A sensor turret is turned to and fro by a gear motor through one pair of gears, and this is the small one. It sits on a 1.5 mm shaft with a flat that leaves 1.2 mm, between the motor's face and a roof 3.5 mm above it, and drives a nylon wheel of 36 teeth, module 0.4, profile shift −0.3, whose axis is 9.6 mm away and whose 2 mm face starts 0.6 mm above the motor. The ratio is 3:1, the shaft makes 200 rpm and gives 10 mN m at most, and no one will oil it; 50,000 are made a year.

Three to one against 36 teeth means 12 teeth, and so few would be undercut at their roots. A profile shift of +0.3 avoids that, and it cancels the wheel's −0.3, so the axes stay 9.6 mm apart. It also leaves about 1.3 mm of plastic between the roots and the bore.

At the tips, 2.92 mm from the axis, 10 mN m is 3.4 N on a tooth. Over the 2 mm of shared face, and 0.9 mm above a root 0.61 mm thick, that bends it with some 25 MPa, which acetal bears, and acetal runs dry on nylon. Moulding gives teeth, bore and flat in one shot.

The bore follows the shaft's flat 0.01 to 0.02 mm tight, so a light push seats it and the flat does the driving. It needs no other fastening, since the motor and the roof shut it in. At 2.9 mm long it covers the wheel's whole face wherever it floats in its room. A chamfer at one end leads the shaft in.

The part in build123d (millimetres):

```python
"""Turret pinion. The flat drives it, and it is shut in between the motor and the roof.
z = 0 is its chamfered end, which stands about 0.3 over the motor's face."""

from math import atan2, cos, degrees, radians, sin, tan
from build123d import *

def polar(radius, angle, about=(0, 0)):
    return (about[0] + radius * cos(radians(angle)), about[1] + radius * sin(radians(angle)))


CUT = Mode.SUBTRACT
LEAD_IN = 0.3
MODULE = 0.4
PINION_TEETH = 12
SHIFT = 0.3
PINION_FACE = 2.9
GEARMOTOR_SHAFT = 1.5
GEARMOTOR_FLAT = 1.2


def flatted(d, across):
    """A round section with one flat."""
    with BuildSketch() as sketch:
        Circle(d / 2)
        with Locations((across, 0)):
            Rectangle(d, d, mode=CUT)
    return sketch.sketch


def pad(sketch, start, end, draft=0.0, mode=Mode.ADD, plane=Plane.XY):
    """Extrudes a sketch from one level over the plane to another; it narrows on the way by the draft."""
    face, way = (plane.offset(start) * sketch).face(), plane.z_dir * (end - start)
    solid = Solid.extrude(face, way)
    if draft:
        walls = [f for f in solid.faces() if abs(f.normal_at().dot(plane.z_dir)) < 0.5]
        solid = solid.draft(walls, Plane(face.center(), z_dir=way), draft)
    add(solid, mode=mode)


def post(places, d, start, end, draft=0.0, mode=Mode.ADD, plane=Plane.XY):
    """Round bosses or holes, d across at the start."""
    way, length = plane.z_dir * (1 if end > start else -1), abs(end - start)
    with Locations(*[Plane(plane.from_local_coords((*p[:2], start)), x_dir=plane.x_dir, z_dir=way) for p in places]):
        stand = (Align.CENTER, Align.CENTER, Align.MIN)
        if draft:
            Cone(d / 2, d / 2 - length * tan(radians(draft)), length, align=stand, mode=mode)
        else:
            Cylinder(d / 2, length, align=stand, mode=mode)


def lead_in(places, d, level, way, plane=Plane.XY):
    """Chamfers the mouth of a bore that runs from a level up (1) or down (-1)."""
    post(places, d + 2 * LEAD_IN, level, level + way * (LEAD_IN + 0.1), 45, CUT, plane)


AXIS = [(0, 0)]


def gear_outline(teeth, shift):
    """Involute teeth of 20 degrees, one of them on x, with 0.06 of backlash on each gear."""
    pitch, pressure = MODULE * teeth / 2, radians(20)
    base, root, tip = pitch * cos(pressure), pitch - MODULE * (1.25 - shift), pitch + MODULE * (1 + shift)
    involute = lambda r: (t := max(r * r / base**2 - 1, 0) ** 0.5) - atan2(t, 1)
    half = lambda r: degrees((MODULE * (radians(90) + 2 * shift * tan(pressure)) - 0.06) / (2 * pitch) + involute(pitch) - involute(r))
    radii = (root, (root + tip) / 2, tip)
    with BuildSketch() as sketch:
        with BuildLine():
            for k in range(teeth):
                at = 360 * k / teeth
                rise, fall = ([polar(r, at + way * half(r)) for r in radii] for way in (-1, 1))
                ThreePointArc(*rise)
                Line(rise[2], fall[2])
                ThreePointArc(*fall)
                Line(fall[0], polar(root, at + 360 / teeth - half(root)))
        make_face()
    return sketch.sketch


with BuildPart() as pinion:
    pad(gear_outline(PINION_TEETH, SHIFT), 0, PINION_FACE)
    pad(flatted(GEARMOTOR_SHAFT - 0.02, GEARMOTOR_FLAT - 0.01), 0, PINION_FACE, mode=CUT)
    lead_in(AXIS, GEARMOTOR_SHAFT - 0.1, 0, 1)

result = pinion.part
```
